The rear castors of a patrol robot are lower than its floor plate and need packing down. The plate's underside is 167 mm above the floor, and the castor's top plate is 125 mm above it. Four M8 screws per castor, on a 64 mm square, run up through the castor plate (4 mm steel, 9 mm holes) and the floor plate (6 mm aluminium, 9 mm holes) to lock nuts.

Design what fills the gap at each screw. It has to take the screw's full preload, about 10 kN, and keep the castor square to the floor while that castor carries up to 410 N and swivels. There are two such castors, so we need 80 pieces a year.

The gap is 167 − 125 = 42 mm, and a plain tube round each screw fills it. Aluminium tube, 20 mm outside with a 5 mm wall, only has to be sawn to length.

The 10 mm bore passes the M8 screw with 2 mm to spare. The ring's area is π/4 × (20² − 10²) = 236 mm², so 10 kN of preload gives 42 MPa, far below what 6061-T6 bears. The castor's own 410 N hardly adds to that.

What matters is that the four under one castor are equally long, or its swivel axis leans. So each set of four is sawn against one stop. The ends stay plain and square, with no steps or threads.

The model, in CadQuery:

```python
"""Castor spacer."""

import cadquery as cq

FLOOR_Z = 167
CASTOR_H = 125

CASTOR_SPACER = (20, 5)  # tube: outside, wall

d, wall = CASTOR_SPACER

result = (
    cq.Workplane("XY")
    .circle(d / 2)
    .circle(d / 2 - wall)
    .extrude(FLOOR_Z - CASTOR_H)
)
```
